To stop a pool robot from sliding down walls, we want at least 4 N of lift round its pump. The datum is the pump's axis, at the top of the ribs on the motor box's lid. A round tower rises there, 68.4 mm across at the datum and 66.8 mm at 43 mm height. Its wall sheds the heat of a 95 W motor, so water must be able to flow along it. A cage of 25 upright bars, in a ring 35 to 37 mm from the axis, stops whatever lies under it from rising beyond 43.3 mm. Cable plugs stand from 70.8 mm to either side of the axis. The piece lives under water, down to 2.5 m, and must not shift or buzz. Plan on 20,000 a year.

Closed-cell bead foam of about 50 g a litre gives the most lift for its room. It is fused in a shut mould, with sides drafted by 2 degrees.

The block is 136 x 126 mm at its foot and 43 mm high, so it fills the height under the cage and passes the plugs with 2.8 mm to spare. It extends further to one end of the tower than to the other.

Its bore is 78 mm at the top, about 5.6 mm clear of the tower all round, for cooling water. Five pads cross that gap, and reach under the cage's bars, which hold the float down by them. They are about 0.3 mm tighter than the tower, so they grip it and keep the foam still, and the channels between them stay open from end to end.

About 0.516 litres are left, and 0.516 x 0.95 x 9.81 gives 4.8 N.

CAD program (CadQuery, mm):

```python
"""Float. The brief's datum, on the pump's axis at the top of the lid's ribs, lies at (0, -95, 143) here; z is up, and the plugs stand to either side along x."""

import cadquery as cq

WALL = 3.0
BOX_TOP = 124
LID_RIB = 16
PUMP_Y = -95

FLOAT_Z = (BOX_TOP + WALL + LID_RIB, 186)

low, high = FLOAT_Z
height = high - low
pump_top = cq.Plane(origin=(0, PUMP_Y, high), xDir=(1, 0, 0), normal=(0, 0, -1))

plan = cq.Sketch().rect(136, 126).vertices().fillet(12)
foam = cq.Workplane("XY", origin=(0, -109, low)).placeSketch(plan).extrude(height, taper=2)

grips = cq.Workplane(pump_top).polarArray(37.5, -18, 360, 5).rect(15, 12).extrude(height, taper=2)

# channels for the water that cools the pump's tower
channels = cq.Workplane(pump_top).circle(78 / 2).extrude(height, taper=-2).cut(grips)
bore = cq.Workplane(pump_top).circle(66 / 2).extrude(height, taper=-1.2)

result = foam.cut(channels).cut(bore)
```
